A chopping arm rocks on this pin through 18 degrees, 353 times a minute, right beside the meat, so no grease.

The pin turns with the arm. The fixed boss holds two plain bushes of 25 mm bore and 15 mm length, 43 mm over their flanges. Take the flange face nearer the arm as datum. The arm is 10 mm thick with a 20 mm hole, and its near face lies 3.5 mm out from the datum. A washer and an M16 lock nut, 22.6 mm together, clamp it from outside. At the boss's other end a 1 mm shim and a DIN 471 circlip keep the pin in. The boss leaves a 39 mm mouth around the pin next to the datum.

With a bone under the blade's heel, the near bush bears 5.3 kN and the far one 0.9 kN the opposite way. With a bone under its tip, the far bush bears 3.4 kN and the near one 0.1 kN the opposite way. Wash water is routine. 400 a year.

Dry bushes want a smooth journal, and wash water wants stainless: 304, turned, with the journal ground to 24.96 mm. It runs 48.5 mm from the datum, through both bushes and the shim to a circlip groove and a 3 mm land.

On the arm's side is a collar, 38 mm across and 3.5 mm thick. It fills the boss's mouth to within 0.5 mm all round, which keeps splashes from the bushes, and the nut clamps the arm against it. The 19.98 mm seat is 9 mm long, 1 mm less than the arm, so the nut grips the arm and not the pin's shoulder. The M16 end is 28 mm long.

A bone under the tip bends the seat most, at the collar: 3,400 x 0.0375 - 100 x 0.0125 = 126 N·m, or 161 MPa, against a yield of about 210.

An 8 mm hexagon socket in the threaded end holds the pin while the nut is tightened.

The model, in FreeCAD:

```python
"""Pivot pin. Bolted to the arm, it rocks with it in the pedestal's bushes."""

import math
import FreeCAD as App
import Part
from FreeCAD import Vector

PITCH = {4: 0.7, 5: 0.8, 6: 1, 8: 1.25, 10: 1.5, 12: 1.75, 14: 2, 16: 2}      # ISO 261 coarse threads
LEAD_IN = 0.5
SLIP = 0.02
ARM_T = 10
BOSS_L = 43
BOSS_GAP = 2
JOURNAL_D, JOURNAL_PLAY, END_PLAY, JOURNAL_BLEND = 25, 0.04, 0.2, 0.8
BUSH_FLANGE_T = 1.5
BUSH_SPAN = 40
THRUST_SHIM = (JOURNAL_D + 0.1, 35, 1)                    # DIN 988
CIRCLIP_GROOVE_W = 1.3
CIRCLIP_GROOVE_D = 23.9
CIRCLIP_LAND = 3
PIN_SEAT_D, PIN_COLLAR_D, PIN_THREAD, PIN_THREAD_L = 20, 38, 16, 28      # the nut clamps the arm to the collar
PIN_SOCKET = 8                                            # for the key that holds the pin against its nut


def between(a, b, t):
    return a + (b - a) * t


def corners(profile):
    """A turned outline in the XZ plane, from (diameter, z) or (diameter, z, chamfer)."""
    points, out = [Vector(p[0] / 2, 0, p[1]) for p in profile], []
    for k, (here, given) in enumerate(zip(points, profile)):
        if len(given) == 2:
            out.append(here)
            continue
        for other in (points[k - 1], points[(k + 1) % len(points)]):
            out.append(between(here, other, given[2] / (other - here).Length))
    return out


def turned(profile):
    """The outline revolved about Z into a turned piece."""
    points = corners(profile)
    half_section = Part.Face(Part.makePolygon(points + points[:1]))
    return half_section.revolve(Vector(0, 0, 0), Vector(0, 0, 1), 360)


def socket(flats, z):
    r = flats / 2 / math.cos(math.radians(30))
    points = [Vector(r * math.cos(math.radians(a)), r * math.sin(math.radians(a)), z) for a in range(0, 360, 60)]
    return Part.Face(Part.makePolygon(points + points[:1]))


def socket_drill(flats):
    """Diameter and depth of the hole that a hexagon socket is broached in."""
    return flats + 0.2, flats + 3


def socket_hole(flats):
    """The room of a broached socket, from z = 0 down."""
    d, depth = socket_drill(flats)
    hole = turned([(0, 0), (d, 0), (d, -depth), (0, -depth - 0.3 * d)])
    return hole.fuse(socket(flats, 0).extrude(Vector(0, 0, -flats))).removeSplitter()


RELIEF_W = 3


def stud_profile(thread, shoulder, length):
    """A threaded end from its shoulder outward, with a DIN 76 relief; length is negative for an end at -Z."""
    way, relief = length / abs(length), thread - 1.5 * PITCH[thread]
    return [(relief, shoulder), (relief, shoulder + way * RELIEF_W), (thread, shoulder + way * RELIEF_W), (thread, shoulder + length, PITCH[thread] * 0.8), (0, shoulder + length)]


RUNNING_D = JOURNAL_D - JOURNAL_PLAY
SHIM_Z = -BUSH_SPAN - 2 * BUSH_FLANGE_T - END_PLAY - THRUST_SHIM[2]
JOURNAL_END = SHIM_Z - CIRCLIP_GROOVE_W - CIRCLIP_LAND
JOURNAL_PROFILE = [(0, JOURNAL_END), (RUNNING_D, JOURNAL_END, 1), (RUNNING_D, SHIM_Z - CIRCLIP_GROOVE_W), (CIRCLIP_GROOVE_D, SHIM_Z - CIRCLIP_GROOVE_W),
                   (CIRCLIP_GROOVE_D, SHIM_Z), (RUNNING_D, SHIM_Z), (RUNNING_D, 0, JOURNAL_BLEND)]
PIN_COLLAR_T = BOSS_L + BOSS_GAP - BUSH_SPAN - BUSH_FLANGE_T
PIN_SHANK = PIN_COLLAR_T + ARM_T - 1
PIN_END = PIN_SHANK + PIN_THREAD_L
PIN_PROFILE = [*JOURNAL_PROFILE, (PIN_COLLAR_D, 0, LEAD_IN), (PIN_COLLAR_D, PIN_COLLAR_T, LEAD_IN), (PIN_SEAT_D - SLIP, PIN_COLLAR_T), (PIN_SEAT_D - SLIP, PIN_SHANK, LEAD_IN),
               *stud_profile(PIN_THREAD, PIN_SHANK, PIN_THREAD_L)]

pin = turned(PIN_PROFILE)
pin = pin.cut(socket_hole(PIN_SOCKET).translated(Vector(0, 0, PIN_END)))

result = pin.removeSplitter()
Part.show(result)
```
